Behind this dark pane a toy robot's eyes appear on a display; when that is off, nothing inside should show. The pane fills a rounded-square seat, 99 x 88 and 1.6 deep, and finishes flush with the frame. Its rim rests on a ledge round an opening of 71.6 x 54.1, and the display's surface lies 3.2 behind the front. From the centre, a camera barrel 3 mm across comes to 0.3 behind the front at (0, 38.2), and must see clearly. Microphones listen through channels at (±33, 37). Children press on it: a 20 N fingertip must not reach the display, and a fall from a desk must not splinter it. Yearly need: 30,000.

A pane that may fall and must not splinter rules out glass, and acrylic is brittle at this thickness. I mould it in smoke-tinted polycarbonate, dark enough to hide the inside and clear enough for a lit display.

It is 1.5 thick, and 0.1 of adhesive tape on the ledge brings it flush. From its back to the display there are 1.7 mm. A 20 N fingertip in the middle of the 71.6 x 54.1 opening bends it by about 0.157 x 20 x 54.1² / (2350 x 1.5³) = 1.2 mm, counted with edges that are supported but free to tilt. The bonded rim makes it less.

The outline is 0.15 smaller than the seat all round, which takes up the scatter of both mouldings. The camera would lose light and colour through the tint, so its barrel stands in a 3.3 hole. Two 1.2 holes let sound through to the microphones and are small enough to pass for specks.

The part in CadQuery (millimetres):

```python
"""Face window."""

import math
import cadquery as cq

HEAD_N = (3.65, 4.1)  # fullness above and below
WINDOW_A = 49.5
WINDOW_B = 44
WINDOW_T = 1.5
CAMERA_AT = (0, 38.2)
LENS_D = 3
MICS = [(-33, 37), (33, 37)]
MIC_PORT = 1.2


def smooth(fine, count, ways):
    """A spline's evenly spaced points along a finely stepped line, with its end tangents."""
    run = [0]
    for a, b in zip(fine, fine[1:]):
        run.append(run[-1] + (b - a).Length)
    points = [fine[0]]
    for k in range(1, count):
        s = run[-1] * k / count
        i = max(j for j, r in enumerate(run) if r <= s)
        points.append(fine[i] + (fine[i + 1] - fine[i]) * ((s - run[i]) / (run[i + 1] - run[i])))
    points.append(fine[-1])
    return {
        "listOfXYTuple": points,
        "tangents": [cq.Vector(*w) * (run[-1] / count) for w in ways],
        "parameters": list(range(count + 1)),
        "scale": False,
    }


def full(a, b, n, degrees):
    """The point of a superellipse in that direction."""
    c, s = math.cos(math.radians(degrees)), math.sin(math.radians(degrees))
    r = (abs(c / a) ** n + abs(s / b) ** n) ** (-1 / n)
    return r * c, r * s


def face_outline(a, b, n=HEAD_N):
    """The head's rounded square."""
    above = [cq.Vector(*full(a, b, n[0], k / 2), 0) for k in range(361)]
    below = [cq.Vector(*full(a, b, n[1], 180 + k / 2), 0) for k in range(361)]
    return (
        cq.Workplane("XY")
        .spline(**smooth(above, 16, ((0, 1, 0), (0, -1, 0))))
        .spline(**smooth(below, 16, ((0, -1, 0), (0, 1, 0))))
        .wire()
    )


window = face_outline(WINDOW_A - 0.15, WINDOW_B - 0.15).extrude(WINDOW_T)

holes = (
    cq.Workplane("XY", origin=(0, 0, -1))
    .pushPoints([CAMERA_AT])
    .circle((LENS_D + 0.3) / 2)
    .extrude(3)
    .pushPoints(MICS)
    .circle(MIC_PORT / 2)
    .extrude(3)
)

result = window.cut(holes)
```
